- Lower shell of a hand-held radio console, used indoors and carried through rain. 200 a year.
- Datum: centre of the seam with the upper shell, y away from the operator.
- At the seam the upper shell is 226 x 144 with 16 mm corners. Its inner edge is rebated to 223 x 141, 2.3 mm deep, for a locating lip. It has four blind screw holes on 196 x 114, for 2.9 mm screws from below. A 1.6 mm foam cord seals the seam.
- Circuit board: 128 x 76, holes on 118 x 66, centre at y = -27, parts 9 mm high, with plugs and wires above.
- Cell holder: foot 98 long, body 42 wide and 16 high, two holes 90 apart, at y = 40.
- Two joysticks at x ±72, y = -6 reach 10 mm below the seam, with wires under them.
- Over cells and board, the stop switch at x = 0, y = 50 also reaches 10 mm below the seam, and toggles and push buttons reach 4 mm, with wires under them.
- Charging socket: 8 mm thread, 13 deep, on the far side.

A sealed shell with bosses and a locating lip can't be folded from sheet, so this piece earns a mould even at 200 a year. PC-ABS is tough and moulds well at a 3 mm wall. The sides have 2° of draft, and the mould parts at the rim.

Board and cells need depth, but only in the middle. There a sump about 145 wide goes 60 mm below the seam. At the sides, where only joystick tails hang, the floor is 32 mm below it.

The four screw posts stand on these higher floors. They are hollow from below, so short screws reach the upper shell. The screws' holes have no seal of their own, but they open downward.

A 1.3 mm lip inside the rim locates the upper shell. Outside it the rim ends 1.1 mm below the seam, which squeezes the 1.6 mm cord by about a third. Six 6 mm posts carry board and cell holder. The 8.2 mm socket hole is drilled afterwards, since moulding it would need a slide.

The part in CadQuery (millimetres):

```python
"""Console tub, the lower shell. z = 0 is the underside of its sump, and the seam lies at z = 60."""

import math
import cadquery as cq

TUB_SIZE, TUB_R, TUB_WALL, TUB_DRAFT, SUMP_X, SUMP_H, SEAM_Z = (226, 144), 16, 3, 2, 74, 28, 60
DRAFT = 1
BOSS_GRID, BOSS_D, TAPPING_PILOT, TAPPING_CLEAR = (196, 114), 6, 2.3, 3.3
SEAM_LIP = (1.3, 2)
CORD_GAP = 1.1
SENDER_AT = (0, -27)
SENDER_HOLES = (118, 66)
SENDER_Z = 11
JACK_X = 55
JACK_Z = 17
JACK_HOLE = 8.2
HOLDER_Y = 40
HOLDER_SCREWS = 90
BOTH = (1, -1)


def rod(d, z0, z1, points):
    """Cylinders along z between two heights."""
    return cq.Workplane(origin=(0, 0, z0)).pushPoints(points).circle(d / 2).extrude(z1 - z0)


def grid(size, centre=(0, 0)):
    return [(centre[0] + i * size[0] / 2, centre[1] + j * size[1] / 2) for i in BOTH for j in BOTH]


def tapered(size, r, z0, z1, angle=0):
    """A rounded block that has size at z0 and narrows by angle toward z1."""
    profile = cq.Sketch().rect(*size).vertices().fillet(r)
    return cq.Workplane(origin=(0, 0, z0)).placeSketch(profile).extrude(z1 - z0, taper=angle)


def flared(out, z0, z1):
    """The console's outline, grown by out, between two heights."""
    return tapered([v + 2 * out for v in TUB_SIZE], TUB_R + out, z0, z1)


def post(d, z0, z1, points):
    """Drafted pins that are d across at their free end z1."""
    return (
        cq.Workplane(origin=(0, 0, z0))
        .pushPoints(points)
        .circle(d / 2 + drawn(z1 - z0))
        .extrude(z1 - z0, taper=DRAFT)
    )


def drawn(height):
    return abs(height) * math.tan(math.radians(DRAFT))


def tub_body(less):
    """The tub's outside, or with less its room."""
    upper = tapered([v - 2 * less for v in TUB_SIZE], TUB_R - less, SEAM_Z, SUMP_H + less, TUB_DRAFT)
    sump = tapered((2 * (SUMP_X - less), TUB_SIZE[1] - 2 * less), 7 - less, SEAM_Z, less, TUB_DRAFT)
    return (
        upper.faces("<Z").edges().fillet(4 - less)
        .union(sump)
        .faces("<Z").edges().fillet(4 - less)
    )


lean = math.radians(TUB_DRAFT)
JACK = cq.Plane(
    origin=(JACK_X, TUB_SIZE[1] / 2 - (SEAM_Z - JACK_Z) * math.tan(lean), JACK_Z),
    xDir=(1, 0, 0),
    normal=(0, math.cos(lean), -math.sin(lean)),
)
drilled = True

tub = (
    tub_body(0)
    .cut(flared(1, SEAM_Z - CORD_GAP, SEAM_Z))
    .union(flared(SEAM_LIP[0] - TUB_WALL, SEAM_Z - CORD_GAP, SEAM_Z + SEAM_LIP[1]))  # locates the upper shell
    .cut(flared(-TUB_WALL, SEAM_Z, SEAM_Z + SEAM_LIP[1]))
    .cut(tub_body(TUB_WALL))
)

# the screws go in from below
bosses = grid(BOSS_GRID)
tub = (
    tub.union(post(10.5, SUMP_H, SEAM_Z, bosses))
    .cut(post(6.5, SUMP_H, SEAM_Z - TUB_WALL, bosses))
    .cut(rod(TAPPING_CLEAR, SUMP_H, SEAM_Z, bosses))
)

posts = grid(SENDER_HOLES, SENDER_AT) + [(side * HOLDER_SCREWS / 2, HOLDER_Y) for side in BOTH]
tub = (
    tub.union(post(BOSS_D, TUB_WALL, SENDER_Z, posts))
    .cut(rod(TAPPING_PILOT, TUB_WALL - 1, SENDER_Z, posts))
)

if drilled:
    tub = tub.cut(cq.Workplane(JACK).circle(JACK_HOLE / 2).extrude(1.5 * TUB_WALL, both=True))

result = tub
```
